In a ring transformer, 2,000 a year, something must separate the 230 V mains winding from a 278 V output winding wound over it, and keep doing so up to the 125 °C at which a thermal fuse opens. The mains winding on its core is a ring 51.6 mm in bore, 103.2 across and 46.8 high; from its centre, the fuse sits on the outer face at one side, 6.6 wide, 6.2 high and 2.7 thick, centred 2 above mid-height, with its legs pointing down to 3.1 below, and the mains leads leave there too. The output winding keeps clear of a 24 mm square centred at mid-height on that side, at least 5 mm of insulating surface must remain between it and the leads' way out, and the bore left for winding it must be 45 mm or more.

A ring can only be insulated by passing material through its eye, so I wind polyester tape, commonly rated for 130 °C, on the same kind of toroidal machine as the wire. Many thin layers also mean that one flaw does not go right through.

The tape builds up 1.6 mm in the eye. The same turns spread over a longer way round outside, so there the build is about half, 0.8 mm, and 1.2 on the flat faces. The 0.8 mm is the thinnest place and the one a voltage test must prove. The bore left is 51.6 − 3.2 = 48.4 mm, enough for the next winding.

On the outer face I leave an opening 12 mm square at mid-height. It takes the fuse, its legs and the leads. With the output winding held back to 24 mm, (24 − 12) / 2 = 6 mm of tape surface remains all round, against the 5 asked.

The machine can't leave such an opening by itself. Each turn goes right round the section, so a 12 mm gap between turns would also bare the mains winding above and below the opening. The output winding's turns go right round too and so stay out of that whole sector, but it narrows toward the eye: 24 mm on the tape's outer face, 104.8 across, becomes 24 × 48.4 / 104.8 = 11 mm in the bore, 5.5 on each side of its middle. A gap in the tape more than 1 mm wide there would leave less than the 5 asked. Strips of self-adhesive polyester tape, 24 mm wide and also rated for 130 °C, must close that gap. They are laid by hand between the machine's layers, from the opening's upper edge over the top, down through the eye and back up to its lower edge, until they too build 0.8 mm. They lap the wound turns by 6 mm on each side. In the eye they add up to 0.8 mm at this one side, not drawn in the model, which leaves 48.4 − 0.8 = 47.6 mm of bore, still over the 45 asked.

The model, in CadQuery:

```python
"""Barrier."""

import cadquery as cq

LEAD_OUT = 12
CORE_ID, CORE_OD, CORE_H = 58, 100, 42
PRIMARY = 3.2
BARRIER = 1.6


def coil_section(build):
    """Through the core and all that is wound on it up to this build."""
    width = (CORE_OD - CORE_ID) / 2 + 1.5 * build
    return (
        cq.Sketch()
        .push([(CORE_ID / 2 - build + width / 2, 0)])
        .rect(width, CORE_H + 1.5 * build)
        .reset()
        .vertices()
        .fillet(0.7 * build)
    )


under = PRIMARY
build = BARRIER
opening = LEAD_OUT

outer = cq.Workplane("XZ").placeSketch(coil_section(under + build)).revolve(360, (0, 0, 0), (0, 1, 0))
inner = cq.Workplane("XZ").placeSketch(coil_section(under)).revolve(360, (0, 0, 0), (0, 1, 0))
lead_out = (
    cq.Workplane("XY")
    .box(opening, CORE_OD - CORE_ID - 10, opening)
    .translate((0, CORE_OD / 2, 0))
)

result = outer.cut(inner).cut(lead_out)
```
